Behind a robot's visor stands an upright circuit board with lights and a camera. You design the support for its upper edge.

Datum: the middle of the board's front face, x sideways, y up, z forward. The board is 130 mm wide and 140 mm high, has two 3.2 mm holes at x = ±45, y = 65, is 1.6 mm thick, and can be reached from behind. Keep at least 4 mm in front of it free for solder joints, except round the holes.

The support fixes to the inside of the head's shell, 3 mm of rotationally moulded PA6, which curves across in front of the board: at y = 65 it lies about 55 mm ahead at the middle and 44 mm at x = ±45. No screw may show outside.

It carries about 0.1 kg and the jolts of door sills. It must pass a 136 x 172 mm opening with semicircular ends on its way in. The run is 50 a year.

No screw may show, so the support is glued to the shell. For that it needs a face that follows a surface curved in two directions. At 50 a year, nylon powder printing in PA12 gives me that curve without a tool.

The glued face is a band 6 mm high and 2 mm thick, 90 mm long, shaped to the shell with 0.1 mm left for glue. No tool forms the inside of a rotationally moulded shell, and its wall can stray by 10 to 20 %, here 0.3 to 0.6 mm. So the glue must fill gaps of that size: a thickened, toughened two-part epoxy suited to nylon, with both faces roughened first. A rib 2 mm thick runs back from it toward the board and stops 4 mm short, which leaves the solder joints free.

Two pillars, 7 mm in diameter, run from the shell right back to the board at x = ±45. Only they touch it, so the board sits on two small faces in one plane. Each has a 2.3 mm pilot hole for a 2.9 mm tapping screw, driven from behind.

The load is only about 1 N at rest, so the thin rib serves mainly to tie the pillars together. At 97 mm overall, the block passes the opening easily. It also passes when it is already screwed to the board, but the board's 130 mm then leave only 3 mm on each side.

The model, in CadQuery:

```python
"""Brow block, built in the robot's frame: x sideways, -y forward, z up from the floor.
The middle of the board's front face is at (0, -105, 1456); EYES lies on the board's back face, 1.6 behind it."""

import math
import cadquery as cq

HEAD_ROWS = ((1330, 8, -124, -112, -118, 2), (1334, 24, -132, -90, -110, 2), (1344, 43, -141, -50, -94, 2.1), (1357, 63, -147, 10, -64, 2.2), (1372, 84, -151, 78, -25, 2.3),
             (1389, 100, -154, 118, -3, 2.3), (1412, 111, -156, 140, 3, 2.3), (1445, 116, -159, 148, 3, 2.3), (1480, 114, -163, 138, -5, 2.3), (1510, 109, -164, 115, -18, 2.25),
             (1540, 97, -157, 80, -36, 2.15), (1565, 80, -144, 39, -52, 2.1), (1585, 59, -131, -8, -69, 2), (1598, 37, -118, -47, -82, 2), (1603.5, 19, -105, -70, -88, 2), (1605, 7, -96, -83, -90, 2))
HEAD_COUNT = 30  # spaces between the rings of the head
RING = 20  # points on half a ring
BOND = 0.1
WALL = 2  # thickness of the glued band and of the rib
BOARD_T = 1.6
HELMET_WALL = 3
EYE_Y = -105
EYE_BOARD_Z = 1456
EYE_SCREWS = ((45, 65), (35, -64))
PILOT = {2.2: 1.7, 2.9: 2.3}  # for tapping screws in nylon
SIDES = (1, -1)


def sin(degrees):
    return math.sin(math.radians(degrees))


def cos(degrees):
    return math.cos(math.radians(degrees))


def both(*points):
    """Each point and its twin on the other side."""
    return [(s * p[0], *p[1:]) for p in points for s in SIDES]


def bisect(keys, at):
    """The place in the rising keys just after `at`."""
    low, high = 0, len(keys)
    while low < high:
        middle = (low + high) // 2
        if at < keys[middle]:
            high = middle
        else:
            low = middle + 1
    return low


def eased(keys, rows, at):
    """The row at `at`, on a curve that passes through the given rows and never overshoots them."""
    k = min(max(bisect(keys, at) - 1, 0), len(keys) - 2)

    def rate(i):
        return [(v - u) / (keys[i + 1] - keys[i]) for u, v in zip(rows[i], rows[i + 1])]

    def slope(i):
        if i == 0:
            return rate(0)
        if i == len(keys) - 1:
            return rate(i - 1)
        return [2 * p * q / (p + q) if p * q > 0 else 0 for p, q in zip(rate(i - 1), rate(i))]

    h = keys[k + 1] - keys[k]
    t = (at - keys[k]) / h
    return [(1 + 2 * t) * (1 - t) ** 2 * a + t * (1 - t) ** 2 * h * p + t * t * (3 - 2 * t) * b + t * t * (t - 1) * h * q
            for a, b, p, q in zip(rows[k], rows[k + 1], slope(k), slope(k + 1))]


def oval(row):
    """A row of the helmet as a ring of points."""
    z, half, front, back, mid, n = row
    points = []
    for s, c in ((sin(180 * k / RING), cos(180 * k / RING)) for k in range(2 * RING)):
        across, along = (v * (abs(s) ** n + abs(c) ** n) ** (-1 / n) for v in (s, abs(c)))
        points.append((half * across, mid + ((front if c > 0 else back) - mid) * along, z))
    return points


def rings(wall):
    """Level rings of points, evenly spaced along the surface one wall inside the head."""
    keys = [0]
    for a, b in zip(HEAD_ROWS, HEAD_ROWS[1:]):
        keys.append(keys[-1] + math.hypot(b[0] - a[0], max(abs(v - u) for u, v in zip(a[1:], b[1:]))))
    fine = [oval(eased(keys, HEAD_ROWS, keys[-1] * k / (4 * HEAD_COUNT))) for k in range(4 * HEAD_COUNT + 1)]
    moved = []
    for k, level in enumerate(fine):
        below, above = fine[max(k - 1, 0)], fine[min(k + 1, len(fine) - 1)]
        moved.append([])
        for j, p in enumerate(level):
            a, b = ([v - u for u, v in zip(*two)] for two in ((level[j - 1], level[(j + 1) % len(level)]), (below[j], above[j])))
            normal = (a[1] * b[2] - a[2] * b[1], a[2] * b[0] - a[0] * b[2], a[0] * b[1] - a[1] * b[0])
            moved[-1].append([u - wall * v / math.hypot(*normal) for u, v in zip(p, normal)])

    def crossing(line, z):
        k = min(max(bisect([p[2] for p in line], z) - 1, 0), len(line) - 2)
        t = min(max((z - line[k][2]) / (line[k + 1][2] - line[k][2]), 0), 1)
        return (*(u + (v - u) * t for u, v in zip(line[k][:2], line[k + 1][:2])), z)

    heights = [fine[0][0][2], *(sum(p[2] for p in level) / len(level) for level in moved[4::4])]
    return [[crossing(line, z) for line in zip(*moved)] for z in heights]


def skin(wall):
    """The solid inside the surface one wall inside the head."""
    start = RING + 3
    wires = []
    for r in rings(wall):
        points = [cq.Vector(*p) for p in r[start:] + r[:start]]
        edge = cq.Edge.makeSpline(points, periodic=True, parameters=list(range(len(points) + 1)))
        wires.append(cq.Wire.assembleEdges([edge]))
    return cq.Solid.makeLoft(wires)


EYES = cq.Workplane("XZ", origin=(0, EYE_Y + BOARD_T, EYE_BOARD_Z))


def eye_block(x, z):
    """A shelf that is bonded behind the face, with two pillars for the eye board."""
    behind = EYES.workplane(offset=BOARD_T + 4).center(0, z)
    length = 80 - BOARD_T - 4
    band = behind.rect(2 * x, 6).extrude(length).cut(cq.Workplane(obj=skin(HELMET_WALL + BOND + WALL)))
    rib = behind.rect(2 * x, WALL).extrude(length)
    pillars = EYES.workplane(offset=BOARD_T).pushPoints(both((x, z))).circle(7 / 2).extrude(80 - BOARD_T)
    pilots = EYES.pushPoints(both((x, z))).circle(PILOT[2.9] / 2).extrude(12)
    return (
        band.union(rib)
        .union(pillars)
        .intersect(cq.Workplane(obj=skin(HELMET_WALL + BOND)))
        .cut(pilots)
    )


result = eye_block(*EYE_SCREWS[0])
```
